As a breaker truck rolls 300 mm back into service, four ramps on its sides push rollers that open the safety shutters, two upward and two, as a mirror image, downward. Taking the push as up and the roller's rest axis as datum: the 30 mm roller sits on a 90 mm arm pivoted 89.7 mm behind and 7.8 mm below; the arm must have turned 31 degrees after 84 mm of travel, when the contacts reach the shutters, then 42 degrees, and stay there. The truck's side plate can carry all four from 16 mm above the axis, and ends 115 mm in front of it; a cover's flange ends 295 mm in front, the roller runs 4 to 18 mm out from the plate, and door posts stand 40 mm out. The roller presses with up to 336 N (75 N at the shutter × 275 / 61.4, the roller's level distance from the pivot once the arm has turned 42 degrees), and 2,400 are needed a year.

The slope is set by the contacts' arrival. At 35 degrees the arm has turned 32 degrees after 84 mm; at 30 degrees it would have turned only 27.5, and the contacts would meet the shutters. The slope starts below the first point of contact, so the roller always lands on it.

After about 124 mm the roller is on the level track, 43 mm above its rest axis. At full travel it stands 272 mm forward on the ramp, so the track runs on to 288 mm, just short of the cover's flange.

The side plate ends early, so the nose overhangs. At the rear bolt hole even the full 336 N × 132 mm / 1,470 mm³ gives 30 MPa in the 32 × 10 mm bar. The 10 mm thickness puts 6 mm of track under the roller. The M8 holes lie 12.8 mm below the track, which keeps the bolt heads clear of the roller.

It is a flat S235 plate, laser cut, so turning it over gives all four positions.

The model, in OpenSCAD:

```openscad
// Ramp. Lifts the shutter roller before the tulips arrive, then holds it up for the rest of the stroke.
// Drawn with the truck at the start of its travel: y runs to the rear, z up, and the roller's rest axis lies at y = 400.3, z = 172.8.

$fn = 96;

RAIL_Z = 875;
LEVER_Y = 490;
LEVER_Z = 1040;
LEVER_SWING = 42;
ROLLER_R = 90;
ROLLER_START = 5;
ROLLER_D = 30;
RAMP_SLOPE = 35;

function polar(radius, angle, centre = [0, 0]) = centre + radius * [cos(angle), sin(angle)];

LOWER_PIVOT = [LEVER_Y, LEVER_Z];
ROLLER_SHUT = polar(ROLLER_R, 180 - ROLLER_START, LOWER_PIVOT);
ROLLER_OPEN = polar(ROLLER_R, 180 - ROLLER_START - LEVER_SWING, LOWER_PIVOT);
CLEARANCE = 9;  // M8

function unit(v) = v / norm(v);

// The arc that rounds the corner at p, between its neighbours a and b.
function rounded(a, p, b, radius) =
    let (
        u = unit(a - p),
        v = unit(b - p),
        half = acos(u * v) / 2,
        centre = p + unit(u + v) * radius / sin(half),
        start = p + u * radius / tan(half) - centre,
        from = atan2(start[1], start[0]),
        turn = sign(v[0] * u[1] - v[1] * u[0]) * (180 - 2 * half),
        steps = ceil(abs(turn) * $fn / 360)
    )
    [for (i = [0 : steps]) polar(radius, from + turn * i / steps, centre)];

// A face through corners [u, v, radius].
module outline(corners) {
    n = len(corners);
    points = [for (c = corners) [c[0], c[1]]];
    polygon([
        for (i = [0 : n - 1])
            each rounded(points[(i + n - 1) % n], points[i], points[(i + 1) % n], corners[i][2])
    ]);
}

RAMP_T = 10;
RAMP_H = 32;
RAMP_HOLES = [for (y = [135, 260]) [y, 203]];

touch = polar(-ROLLER_D / 2, 90 - RAMP_SLOPE, ROLLER_SHUT - [0, RAIL_Z]);
top = ROLLER_OPEN[1] - RAIL_Z - ROLLER_D / 2;
nose = polar(20, -RAMP_SLOPE, touch);
crest = touch[0] - (top - touch[1]) / tan(RAMP_SLOPE);
front = 112;
foot = 138;

module ramp() {
    rotate([90, 0, 90])
        linear_extrude(RAMP_T, center = true)
            difference() {
                outline([
                    [front, top - RAMP_H, 3],
                    [crest - 15, top - RAMP_H, 25],
                    [nose[0] - 45, foot, 10],
                    [nose[0], foot, 3],
                    [nose[0], nose[1], 3],
                    [crest, top, 25],
                    [front, top, 3]
                ]);
                for (hole = RAMP_HOLES)
                    translate(hole) circle(d = CLEARANCE);
            }
}

ramp();
```
